Between the shoulder and elbow joints of a kitchen robot arm, a hollow link must carry 157 N m in bending or in twist, with cables through its middle. Both ends enter a ring of Ø117 whose bore is Ø90 and whose collar is Ø110 outside. The rings' inner shoulders lie 289 mm apart and stop the link; their collars reach 13.5 mm from there toward its middle. In each ring, 9 mm from the shoulder, twelve M5 set screws with 90° cone points stand every 30° and must pull the link home. A rubber lip of Ø114 presses on each of the link's end faces, 265 mm apart, and the outside should run on flush from the rings. The surface is wiped daily; 800 links are made a year.

The hollow is wider inside than at its Ø74 mouths, so it needs a core that can be broken out: sand casting in A356. The skin carries 1.5 mm of stock and is turned all over, then painted.

Each end has a Ø89.95 spigot with an 8 mm wall. Its twelve 90° seats lie 9.3 mm from the end, 0.3 mm behind the screws, so every cone wedges the spigot onto the ring's shoulder. A groove 2 mm deep round the spigot lets the ring's collar reach under the end face, with 0.5 mm of air.

From Ø117 the link narrows to a Ø93 waist with a 4 mm wall, which saves metal. Bending there gives 157,000 / 23,900 = 6.6 MPa, so the wall has ample strength.

CAD program (build123d, mm):

```python
"""Upper arm tube. z runs along its axis from its middle; the rings' shoulders lie at z = -144.5 and 144.5."""

from dataclasses import dataclass
from math import dist
from build123d import *

UPPER_ARM = 429
SLIP = 0.025  # off the radius of a spigot, so that it slides into its ring
LEAD = 0.5  # lead-in
STOCK = 1.5  # on the machined faces of castings
BOLTS = 12  # screws in a joint's circles
HEAVY_D = 2.8


class LARGE:
    """Base, shoulder and elbow joints."""

    name = "Large"
    # shell and cap
    mouth, branch, seam, cap_end = 64, 68, -35, -82
    crown_r, crown_z, mouth_r = 60.7, 3, 58.8  # the barrel is an arc through crown and mouth
    ring_r, band, ring = 58.5, 6, 8
    wall, cap_wall, cap_round = 4.2, 2.5, 12
    recess_r, recess = 44, 3
    cap_screws, cap_screw_r, cap_seat, pocket_d = (45, 135, 225, 315), 50.5, -72, 8
    # ring and output flange
    collar_r, spigot_r, shoulder, pilot_r, ring_bolt_r = 55, 45, 76, 44, 50
    bolt, small_bolt = 4, 3
    ring_screw, radial_screw, reducer_screw, output_screw = 16, 10, 35, 30
    ring_seat, output_seat, pad = 70, 71, 13
    web_end, pad_through = 59, False  # how far the ledge's web runs along the branch; whether the pad is tapped through
    # strain wave hat unit, size 25
    ratio, reducer_r, reducer_bolt_r, spline_r, output_bolt_r, flex_r = 101, 55, 51, 42.5, 38.5, 31.5
    ledge, brim, bearing, bearing_top, spline_top, cam = (10, 20), 25, 28, 48, 62, (49, 58)
    o_rings = (68, 94)
    # motor 76 x 26 on its shaft
    housing_r, stator_r, gap_r, rotor_r, stack, winding = 46, 38, 27, 19, (-11.5, 14.5), 5
    shaft_bore_r, journal_r, ball_r, front_ball, rear_ball = 12, 15, 21, 21, -24.5
    inner_seal, outer_seal = (20, 7), (19, 7)  # outer radius, width
    clip_r, clip_t = 13.8, 1.5  # DIN 471, shaft 29
    plate, plate_r, plate_flat, plate_bolt_r, plate_screw = (-25, -19), 54, 45, 42, 12
    tube_r, tube_bore_r, tube_end_r, tube_seat, tail_r = 11, 9, 10, 10, 13.5  # its tail runs in a bearing 6704
    # brake, encoders, heat sink and board
    brake_r, brake_t, brake_bolt_r, brake_watts = 36, 16, 31, 8
    code_r, code_t, post_r, post, hexagon = 24, 4, 40.5, 23, 5.5
    leg, spacer, gap_pad, gap_pad_at = 40, 2.5, (38, 18, 3), (-5.5, 26)
    board_r, board_hole_r, board_flat, board_screws, board_screw = 47, 10, 26, ((22, 35.5), (-28, 31), (-32, -23), (22, -33)), 8
    power_d, plug, lead_d, lead_hole_d, lead_slot, lead_at = HEAVY_D, 9, 4, 7, 5, 18
    core_r, cores = 5, ("minus", "stop", "bus", "plus 1", "plus 2", "minus 1", "minus 2", "plus")  # in turn round a clamp
    plugs = {"power shaft": (-22, -4.5, 0), "wrist shaft": (-7, -12.2, 90), "bus shaft": (5.7, -13.5, 90), "power branch": (31, -2.5, 0), "bus branch": (26, -15.5, 0),
             "motor": (31, 16.5, 0), "thermistor": (26, 28.3, 0), "encoder": (0, 45, 90), "brake": (0, -45, 270)}  # mouth: x, y and the way it faces
    rated, peak, speed = 108, 157, 180  # the reducer's highest mean torque and its repeated peak; the motor gives 141 all day


UNDERLAP, LIP_GAP = 1.5, 0.5  # a ring's collar reaches under the lip of its neighbour
CONE_SEAT = 5.4
DRAW = 0.3  # the seats lie so far behind the screws: each cone runs in until it bears, and wedges the spigot onto its shoulder
UPPER_WAIST_R = 46.5
TUBE_WALL = 4


@dataclass
class Holes:
    """Equal holes. Each place lies on a mouth, with z out of the metal."""

    places: list
    d: float
    depth: float
    through: bool = False
    pitch: float = 0  # tapped
    reamed: bool = False
    head_d: float = 0
    head_depth: float = 0
    sink_d: float = 0  # countersunk at 90 degrees

    @property
    def drill_d(self):
        return round(self.d - 0.2, 1) if self.reamed else round(self.d - self.pitch, 2)

    @property
    def drill_depth(self):
        return self.depth + (0 if self.through else 2.5 * self.pitch + self.reamed)

    @property
    def seats(self):
        return [at * Pos(0, 0, -self.head_depth) for at in self.places]


FLIP = Rot(180, 0, 0)
DOWN = (Align.CENTER, Align.CENTER, Align.MAX)
CIRCLE = [k * 360 / BOLTS for k in range(BOLTS)]


def axial(r, angles, z, turn=Location()):
    return [Rot(0, 0, a) * Pos(r, 0, z) * turn for a in angles]


def radial(r, angles, z):
    return axial(r, angles, z, Rot(0, 90, 0))


def drill(holes):
    """Cuts a table of holes out of the part that is being built."""
    for h in holes.values():
        steps = [(h.d, h.depth + 0.5 * h.through)]
        if h.drill_depth > h.depth:
            steps.append((h.drill_d, h.drill_depth))
        if h.head_d:
            steps.append((h.head_d, h.head_depth))
        for d, depth in steps:
            with Locations(*[at * Pos(0, 0, 0.2) for at in h.places]):
                Cylinder(d / 2, depth + 0.2, align=DOWN, mode=Mode.SUBTRACT)
        if h.sink_d:
            with Locations(*h.seats):
                Cone(1, h.sink_d / 2, h.sink_d / 2 - 1, align=DOWN, mode=Mode.SUBTRACT)


def chamfered(corners):
    """Points of an outline whose corners are (r, z) or (r, z, chamfer)."""
    points = []
    for before, here, after in zip(corners[-1:] + corners, corners, corners[1:] + corners[:1]):
        for other in (before, after) if len(here) == 3 else ():
            share = here[2] / dist(here[:2], other[:2])
            points.append(tuple(here[k] + (other[k] - here[k]) * share for k in (0, 1)))
        if len(here) == 2:
            points.append(here)
    return points


def half_section(corners, rounds=()):
    """The sketch of a round piece; rounds: (corner, radius) for its fillets."""
    with BuildSketch(Plane.XZ) as section:
        with BuildLine():
            Polyline(*chamfered(corners), close=True)
        make_face()
        for corner, radius in rounds:
            fillet(section.vertices().sort_by_distance((*corners[corner], 0))[0], radius)
    return section.sketch


def turned(corners, holes=None, rounds=()):
    with BuildPart() as piece:
        revolve(half_section(corners, rounds), Axis.Z)
        drill(holes or {})
    return piece.part


def ring_face(s):
    """Where a joint's ring seats on the next casting."""
    return s.mouth + s.band + s.ring


def radial_z(s):
    """The radial screws lie under the band. They are tightened crosswise in three rounds, to 2.2 N m in an output flange and 1.2 N m in a tube."""
    return s.mouth + s.band / 2


def cone_seats(s, frames=(Location(),)):
    """Where a ring's radial screws bear in a spigot."""
    return Holes([frame * at for frame in frames for at in radial(s.spigot_r, CIRCLE, radial_z(s) - DRAW)], 2, 3, sink_d=CONE_SEAT)


UPPER_SPAN = UPPER_ARM - 2 * (LARGE.branch + ring_face(LARGE))
SPIGOT_WALL, GROOVE, WAIST_LENGTH = 8, UNDERLAP + 0.5, 140


def tube_ends(span):
    return Pos(0, 0, span / 2), FLIP * Pos(0, 0, span / 2)


def tube_points(s, span, waist_r, z, inset=0):
    """Two cones that meet in a round waist, from -z to z."""
    slope = (s.ring_r - waist_r) / (span / 2 + s.mouth - WAIST_LENGTH / 4)
    return [(waist_r - inset + slope * max(abs(at) - WAIST_LENGTH / 4, 0), at) for at in (-z, -WAIST_LENGTH / 2, 0, WAIST_LENGTH / 2, z)]


def waisted(side, end):
    """side: the points of cones and waist; end: the corners from there to the axis, the same at both ends."""
    half = [*side[3:], *end]
    with BuildPart() as body:
        with BuildSketch(Plane.XZ):
            with BuildLine():
                ThreePointArc(*side[1:4])
                Polyline(*half, *[(r, -z) for r, z in reversed(half)])
            make_face()
        revolve(axis=Axis.Z)
    return body.part


def tube_outside(s, span, waist_r, stock=0):
    """With its ends as cast; stock: what the casting has on its skin, to be turned off."""
    lip, end, stub_r = span / 2 + s.mouth + STOCK, span / 2 + s.shoulder + STOCK, s.spigot_r + STOCK
    return waisted(tube_points(s, span, waist_r, lip, -stock), [(stub_r, lip + 2), (stub_r, end), (0, end)])


def tube_room(s, span, waist_r, past=5):
    root, end, bore_r = span / 2 + s.mouth - GROOVE - 3, span / 2 + s.shoulder + past, s.spigot_r - SPIGOT_WALL
    side = tube_points(s, span, waist_r, root - 12, TUBE_WALL)
    return waisted(side, [(side[-1][0] - 3, root - 5), (bore_r, root), (bore_r, end), (0, end)])


def tube_holes(s, span):
    return {"radial screws": cone_seats(s, tube_ends(span))}


s = LARGE
span = UPPER_SPAN
waist_r = UPPER_WAIST_R

floor, far, spigot_r, lip_r = s.mouth - GROOVE, s.shoulder + 5, s.spigot_r - SLIP, s.collar_r + LIP_GAP
end_cut = turned([(0, s.shoulder), (spigot_r, s.shoulder, LEAD), (spigot_r, floor), (lip_r, floor), (lip_r, s.mouth),
                  (s.ring_r + 5, s.mouth), (s.ring_r + 5, far), (0, far)])
with BuildPart() as tube:
    add(tube_outside(s, span, waist_r))
    add(tube_room(s, span, waist_r), mode=Mode.SUBTRACT)
    with Locations(*tube_ends(span)):
        add(end_cut, mode=Mode.SUBTRACT)
    drill(tube_holes(s, span))

result = tube.part
```
